- Purpose: join a control rod to a micro servo when the rod has to start at an odd angle. The user should be able to set that angle in steps of 10° or finer.
- Servo shaft: 20 spline teeth, 30° flanks, 3.9 mm over tips and 3.4 mm over roots, 2.7 mm long. M1.6 x 3 screw in its end, into 2.8 mm of thread.
- Rod: 0.7 mm wire, hooked in 7 mm from the axis.
- Stall torque 0.09 N m.
- Pushed on and pulled off by hand; no slop.
- 60,000 a year, for outdoor use.

The shaft alone can be re-set only in steps of 360 / 20 = 18 degrees. Twelve link holes, 30 degrees apart, share no finer step with it than 6 degrees, so between hole and tooth the user can set any multiple of 6. That calls for a full disc.

It is 16.3 mm across and 0.9 mm thick, which leaves 0.75 mm outside each 0.8 mm hole. At a stall the wire pulls with 90 / 7 = 13 N. Tearing out would shear 2 x 0.75 x 0.9 = 1.35 mm², about 10 MPa.

PA6 is injection moulded, since the splined socket has to give slightly: 0.003 mm tight on each flank, clear at tips and roots. The hub is 3.3 mm high with a 2.4 mm deep socket, so it stands clear of the case. The ejector pins press on the hub side, leaving the outer face smooth.

The part in CadQuery (millimetres):

```python
"""Disc horn."""

from math import acos, cos, pi, radians, sin, tan
import cadquery as cq

DRAFT = 0.5
INSIDE_R = 0.2
DEDENDUM = 1.25
BREAK = 0.05
SPLINE = (0.2, 20, -0.25, 3.9, 0.01)  # the servo shaft's: 20 teeth, 3.9 across
SPLINE_ANGLE = 30
HORN_HUB_D = 5.7
HORN_H = 3.3
HORN_T = 0.9
HORN_SCREW_HOLE, HORN_LEAD_IN, LINK_HOLE, EJECTOR_D, MARK_DEPTH = 1.7, 0.3, 0.8, 2, 0.05
HORN_GRIP, HORN_GAP = 0.003, 0.02  # a thumb's push fit: tight on each flank of the spline, clear at tips and roots
LINK_RADII = (7, 9.5, 12)
DISC_D, DISC_HOLES, DISC_MARKS, DISC_MARK_R, DISC_MARK_TURN = 16.3, 12, 5, 5, -25


def lean(height):
    """How far a drafted wall leans over that height."""
    return height * tan(radians(DRAFT))


def teeth(plane, gear, angle, thinner=0, grow=0):
    """The outline of an involute spline with a tooth on +x; grow moves tips and roots outward."""
    module, count, shift, outside, backlash = gear
    pitch_r = module * count / 2
    base_r = pitch_r * cos(radians(angle))
    root_r, tip_r = pitch_r - module * (DEDENDUM - shift) + grow, outside / 2 + grow
    thick = module * (pi / 2 + 2 * shift * tan(radians(angle))) - backlash - thinner

    def involute(a):
        return tan(a) - a

    def at(r, side, turn=0):
        half = thick / (2 * pitch_r) + involute(radians(angle)) - involute(acos(min(base_r / r, 1)))
        return r * cos(turn + side * half), r * sin(turn + side * half)

    middle_r = root_r + (tip_r - root_r) * 0.5 ** 1.4
    outline = plane.moveTo(*at(root_r, -1))
    for k in range(count):
        turn = 2 * pi * k / count
        outline = (
            outline
            .threePointArc(at(middle_r, -1, turn), at(tip_r, -1, turn))
            .threePointArc(at(tip_r, 0, turn), at(tip_r, 1, turn))
            .threePointArc(at(middle_r, 1, turn), at(root_r, 1, turn))
            .threePointArc(at(root_r, 0, turn + pi / count), at(root_r, -1, turn + 2 * pi / count))
        )
    return outline.close()


# a flat disc with a splined hub, link holes, and the marks of the ejector pins
hub = cq.Workplane(obj=cq.Solid.makeCone(HORN_HUB_D / 2, HORN_HUB_D / 2 - lean(HORN_H), HORN_H))
hub = hub.faces(">Z").edges().fillet(INSIDE_R)

# blend at the root of the hub
blend_r = HORN_HUB_D / 2 + INSIDE_R - BREAK
blend = cq.Solid.makeCone(blend_r, blend_r - INSIDE_R, INSIDE_R, pnt=cq.Vector(0, 0, HORN_T))

spline = teeth(
    cq.Workplane("XY", origin=(0, 0, HORN_T)), SPLINE, SPLINE_ANGLE, thinner=2 * HORN_GRIP, grow=HORN_GAP
).extrude(HORN_H - HORN_T)
lead_in = cq.Solid.makeCone(
    SPLINE[3] / 2 - HORN_LEAD_IN, SPLINE[3] / 2 + BREAK, HORN_LEAD_IN, pnt=cq.Vector(0, 0, HORN_H - HORN_LEAD_IN)
)
screw_hole = cq.Workplane("XY").circle(HORN_SCREW_HOLE / 2).extrude(HORN_T)
link_holes = (
    cq.Workplane("XY")
    .polarArray(LINK_RADII[0], 0, 360, DISC_HOLES)
    .circle(LINK_HOLE / 2)
    .extrude(HORN_T)
)
marks = (
    cq.Workplane("XY", origin=(0, 0, HORN_T))
    .polarArray(DISC_MARK_R, DISC_MARK_TURN, 360, DISC_MARKS)
    .circle(EJECTOR_D / 2)
    .extrude(-MARK_DEPTH)
)

result = (
    cq.Workplane("XY")
    .circle(DISC_D / 2)
    .extrude(HORN_T)
    .union(hub)
    .union(blend)
    .cut(spline)
    .cut(lead_in)
    .cut(screw_hole)
    .cut(link_holes)
    .cut(marks)
)
```
